The hull sections of an underwater glider are drawn together by one rod along the axis, turned from the tail. Datum: the aft face of the anchor plate in the fore section, positive aft.

- Anchor plate: M8 thread through 10 mm, with a 12 mm funnel 2 mm deep at the datum face.
- Tail end: a nut with 15 mm of M8 thread, locked onto the rod, seats at +908 mm.
- Between them the rod passes through bores of 9 mm.
- Forward of the plate there is free room to -110 mm.
- The thread must catch while the hull still stands 70 mm open, then draw all the joints over their O-rings.
- Tightened to 1.7 N m.
- Dry inside, but opened on deck in salt air.
- 100 a year.

The mating threads settle M8. At 1.7 N m the pull is about 1.7 / (0.2 x 0.008) = 1.1 kN, or 29 MPa on the thread, so strength is no issue and length is the real question.

From the anchor face to the nut's seat is 908 mm. I add 10 mm into the nut and 82 mm forward of the face, which makes 1,000 mm. Those 82 mm let the thread start with the hull about 80 mm open. The fore thread is 90 mm long, so it still runs through the plate when the hull is closed. The tail thread is 18 mm. Between them the bar stays plain at 8 mm, which passes the 9 mm bores.

The rod is 316 bar, cut to length and threaded at both ends, and needs no coating against salt air. A 1 mm chamfer on each end finds the funnel and starts the nut.

The model, in CadQuery:

```python
"""Tie rod. z runs aft from its fore end; with the hull closed, the datum (the anchor plate's aft face) lies at z = 82."""

import cadquery as cq

TIE_D = 8
TIE_L = 1000

result = (
    cq.Workplane("XY")
    .circle(TIE_D / 2)
    .extrude(TIE_L)
    .faces("<Z or >Z")
    .edges()
    .chamfer(1)
)
```
